- Joins the two driven wheels of a small floor toy to their gear.
- Gear: hexagon bore, 2.6 mm across flats, 6.6 mm long, near the middle; it must slide on by hand.
- Wheels: blind hexagon bores, 2.6 mm across flats, with crush ribs at 2.4 mm over the last 5 mm. Each bore's floor lies 5 mm beyond the wheel's thrust shoulder, and the wheels are pressed on to the floor.
- Bearings: outer faces 35.7 mm apart. The shoulders run against them with 0.2 to 0.4 mm of total end play.
- Torque: up to 65 mN m, both ways.
- Worst load: 50 N on one wheel, 7 mm outside the middle of its bearing.
- Indoors, lightly greased; some damp in storage.
- 200,000 a year.

The wheels stop on the shaft's ends, so its length sets the end play: 35.7 + 2 x 5 + 0.3 = 46 mm. No collars or clips are needed.

Drawn hexagon bar, 2.5 mm across flats, slides into the 2.6 mm gear bore and crushes the wheels' ribs by 0.05 mm each. Its flats carry the torque, so nothing has to be milled or knurled. The bar is sawn to length, and a lathe chamfers the ends to 2.1 mm across, so that they enter the bores without shaving the ribs.

Bending decides the material. 50 N at 7 mm is 350 N mm, and the section modulus is 1.63 mm³, which gives 215 MPa. C45 bears that with margin. Torsion adds only about 22 MPa. Nickel plating keeps off rust in storage.

CAD program (build123d, mm):

```python
"""Drive axle."""

from build123d import *

HEX = 2.5
SHAFT_CHAMFER = 0.4
GROOVE_D = 1.9
AXLE_END = 23


def hexagon(flats, x0, x1):
    with BuildPart() as bar:
        with BuildSketch(Plane.XY.offset(x0)):
            RegularPolygon(flats / 2, 6, major_radius=False)
        extrude(amount=x1 - x0)
    return bar.part


end = AXLE_END
groove = None

r, tip = HEX / 2 + 0.3, HEX / 2 + 0.2 - SHAFT_CHAMFER
neck = [(r, groove[0]), (GROOVE_D / 2, groove[0]), (GROOVE_D / 2, groove[1]), (r, groove[1])] if groove else []
half = [*neck, (r, end - r + tip), (tip, end), (0, end)]
with BuildPart() as bar:
    with BuildSketch(Plane.XZ):
        Polygon(*[(x, -z) for x, z in half[::-1]], *half, align=None)
    revolve(axis=Axis.Z)
    add(hexagon(HEX, -end, end), mode=Mode.INTERSECT)

result = bar.part
```
